This piece closes the sloping front of an armoured equipment bay beside a tracked machine's nose, and carries a work lamp. Datum is the top front edge of the bay's low nose plate, where it meets the upright inner wall. The deck's front edge is 337 behind the datum, with its top 503 above. The outer side panel, which is taken off for service, has its inner face 230 from the wall at the nose and 464 at the deck's edge. The lamp weighs 0.9 kg; its foot is 90 x 160 and 6 thick, with two M8 x 16 bolts 130 apart and a 24 mm plug behind its middle. The skin must face mine fragments and weather. Twenty a year.

Fragments decide the material: 10 mm plate of 450 HB. How well it stops them is still to be tested. The front is flat from nose to deck, so one cut plate will do, with no bends in hard steel.

It is 592 long, and widens from 230 at the nose to 456 at the deck to follow the side panel. I leave a gap between them, since that panel comes off and this plate is welded to the wall. Measured straight out from the wall, it is about 4 mm at mid-thickness, but the edge is cut square and the panel runs askew to it, so only about 1.5 mm is left at the outer face. A weld can pull the plate that far, so the panel is tried on before painting, and the edge is ground back where it touches.

The lamp sits high, 500 up the slope and 125 out from the wall, where its foot lies wholly on the plate. Its bolts have 10 mm left below the foot, so they screw straight into two M8 threads in the plate and need no nuts inside the bay. A 40 hole between them passes the 24 plug with 8 mm of room all round.

CAD program (build123d, mm):

```python
"""Pod slope, drawn flat. x runs up the slope from the plate's lower edge, which lies 6 behind the brief's datum and 3 above it at mid-thickness.
y runs outward from the machine's middle, with the bay's inner wall at y = 595; z = 0 is mid-thickness."""

from collections import Counter
from functools import cache, wraps
from math import dist
from build123d import *

def shifted(points, by):
    return [(by[0] + u, by[1] + v) for u, v in points]


def grid(xs, ys):
    return [(x, y) for x in xs for y in ys]


def pair(half, middle=0):
    return middle - half, middle + half


WEAR = "wear steel 450 HB"
ARMOUR = WEAR  # ballistic plate of 440 to 500 HB
WHITE = "#e9ebef paint"
EDGE_BREAK = 0.4  # at 45 degrees, on plates and tubes whose cut edges a hand meets
TUB_IN = 560
TUB_T = 25
TUB_OUT = TUB_IN + TUB_T
SILL_X = 2250
TAIL_X = 3100
ARMOUR_T = 10
PLAN = [(-1470, 825), (-830, 1270), (SILL_X, 1270), (TAIL_X, 1040), (3850, 1040)]
DECK_Z = 1770
POD_BROW_X = -1140
POD_CHIN_Z = 1270
LAMP_Y, LAMP_AT, LAMP_BOLTS = 720, 500, grid((0,), pair(65))
POD_SLOPE = (PLAN[0][0] + 6, POD_CHIN_Z), (POD_BROW_X + 2, DECK_Z - 6)
PIECES = {}


def listed(entry):
    def enter(make):
        PIECES[make.__name__[5:].replace("_", " ").capitalize()] = entry(make.__name__[5:])
        return cache(make)
    return enter


def made(material, finish, **more):
    """Enters a piece in the parts list as made in the shop."""
    return listed(lambda folder: {"folder": folder, "material": material, "finish": finish, **more})


def outline(corners):
    """A closed sketch; a corner (x, y, r) is rounded."""
    points = [c[:2] for c in corners]
    clockwise = sum((b[0] - a[0]) * (b[1] + a[1]) for a, b in zip(points, points[1:] + points[:1])) > 0
    with BuildSketch() as sketch:
        Polygon(*(points[::-1] if clockwise else points), align=None)
        for x, y, r in (c for c in corners if c[2:] and c[2]):
            fillet(sketch.vertices().sort_by_distance((x, y, 0))[0], r)
    return sketch.sketch


def plate(t, corners, plane=Plane.XY, mode=Mode.ADD):
    """Extrudes an outline to thickness t, half to each side of the plane."""
    extrude(plane.offset(-t / 2) * outline(corners), t, dir=plane.z_dir, mode=mode)


def holes(d, points=((0, 0),), face=Plane.XY, depth=None):
    with Locations(face), Locations(*points):
        Hole(d / 2, depth)


def cut_faces(part, t):
    """The faces round the outline, slots and windows of a flat or folded plate: strips as wide as its thickness t. Without t, the ends of a tube along z."""
    if not t:
        return part.faces().filter_by(Plane.XY)
    return [face for face in part.faces() if abs(2 * (face.area / t + t) - sum(edge.length for edge in face.edges())) < 0.01]


def cut_edges(part, t):
    """Where the cut faces meet the stock's own sides."""
    shared = Counter(edge for face in cut_faces(part, t) for edge in face.edges())
    return [edge for edge, faces in shared.items() if faces == 1]


def edges_broken(t=None, open_holes=False):
    """Gives a plate of thickness t, or a sawn tube, its last feature: a chamfer on the cut edges, and on holes that stay open. The piece as cut is kept as its blank."""
    def finish(blank):
        @wraps(blank)
        def make():
            as_cut = blank()
            with BuildPart() as p:
                add(as_cut)
                chamfer(cut_edges(p.part, t) + [edge for edge in p.edges() if open_holes and edge.is_closed], EDGE_BREAK)
            return p.part
        make.blank = blank
        return make
    return finish


def plan_y(x):
    a, b = next((a, b) for a, b in zip(PLAN, PLAN[1:]) if x <= b[0])
    return a[1] + (b[1] - a[1]) * (x - a[0]) / (b[0] - a[0])


@made(ARMOUR, WHITE)
@edges_broken(ARMOUR_T)
def make_pod_slope():
    length, inner = dist(*POD_SLOPE), TUB_OUT + ARMOUR_T
    with BuildPart() as p:
        plate(ARMOUR_T, [(0, inner), (length, inner), (length, plan_y(POD_BROW_X) - 3), (0, PLAN[0][1])])
        holes(8, shifted(LAMP_BOLTS, (LAMP_AT, LAMP_Y)))
        holes(40, [(LAMP_AT, LAMP_Y)])
    return p.part


result = make_pod_slope()
```
